This piece joins a worm drive's bearing tube to its motor and weather cover. Take the tube's shoulder as zero: beyond it a 38 mm stainless spigot runs on for 9.8 mm. A motor carrier, a disc 66 mm across and 4 mm thick, sits with its back at 10 mm and is held by four M4 screws on a 56 mm circle, which reach 6 mm past that face. The cover's gasket, 86 mm across, lies at 14 mm over both flange and carrier; its four M5 screws on a 75 mm circle, turned 45 degrees from the others, reach 9.2 mm below the gasket. The worm can push the carrier outward with 2.1 kN. Rain must not get in behind the carrier. The carrier's seat has to be true to the bearings once everything is joined. Yearly need: 600.

The tube is stainless, so a turned 304 ring welded to it gives the simplest rigid joint. Its 38.1 mm bore slides over the spigot to the shoulder. A 3 mm bevel at the front takes the weld, which is then cut flush so that the carrier sits flat.

The carrier's recess is 66.06 mm across and 4 mm deep, so carrier and rim are level under the gasket. It is finished after welding and placed from the bearings, which takes out weld distortion.

The rim is 86 mm across and 10 mm thick, enough for the M5 threads. The M4 holes would break through it and let water in behind the carrier. A 66 mm boss, 4 mm thick, on the back keeps them blind: they are 7.1 mm deep with 2.9 mm of metal left. At 2.1 kN each M4 screw carries 525 N, about 60 MPa.

The part in OpenSCAD (millimetres):

```openscad
// Motor flange. The tube's shoulder, the brief's zero, is at z = 63 here; z runs toward the motor.

$fn = 192;
eps = 0.01;

MOUNT_D = 86;
MOUNT_BACK = 67;
MOUNT_FACE = 77;
MOUNT_PCD = 75;
BEARING_W = 9;
FRONT_BEARING = 64;
MOUNT_BOSS = 63;  // keeps the motor plate's holes blind
TUNNEL_SPIGOT = 38;
PLATE_D = 66;
PLATE_PCD = 56;
PLATE_THREAD_L = 7.1;
TUNNEL_FRONT = FRONT_BEARING + BEARING_W;
FLUSH_WELD = 3;  // bevel of the seam under the motor plate, which is milled flat with its seat

PLATE_SEAT = PLATE_D + 0.06;

module bolt_circle(pcd, first = 45) {
    for (k = [0:3])
        rotate([0, 0, first + 90 * k])
            translate([pcd / 2, 0, 0])
                children();
}

// The half section of the turned piece, as (radius, z).
module mount_section() {
    bore = (TUNNEL_SPIGOT + 0.1) / 2;
    boss = PLATE_D / 2;
    rim = MOUNT_D / 2;
    seat = PLATE_SEAT / 2;

    polygon([
        [bore, MOUNT_BOSS + 0.5],
        [bore + 0.5, MOUNT_BOSS],
        [boss - 1, MOUNT_BOSS],
        [boss, MOUNT_BOSS + 1],
        [boss, MOUNT_BACK],
        [rim - 1, MOUNT_BACK],
        [rim, MOUNT_BACK + 1],
        [rim, MOUNT_FACE - 0.5],
        [rim - 0.5, MOUNT_FACE],
        [seat + 0.4, MOUNT_FACE],
        [seat, MOUNT_FACE - 0.4],
        [seat, TUNNEL_FRONT],
        [bore + FLUSH_WELD, TUNNEL_FRONT],
        [bore, TUNNEL_FRONT - FLUSH_WELD]
    ]);
}

module flange() {
    difference() {
        rotate_extrude() mount_section();

        bolt_circle(MOUNT_PCD)
            translate([0, 0, MOUNT_BACK - eps])
                cylinder(d = 5, h = MOUNT_FACE - MOUNT_BACK + 2 * eps);

        bolt_circle(PLATE_PCD, 0)
            translate([0, 0, TUNNEL_FRONT - PLATE_THREAD_L])
                cylinder(d = 4, h = PLATE_THREAD_L + eps);
    }
}

flange();
```
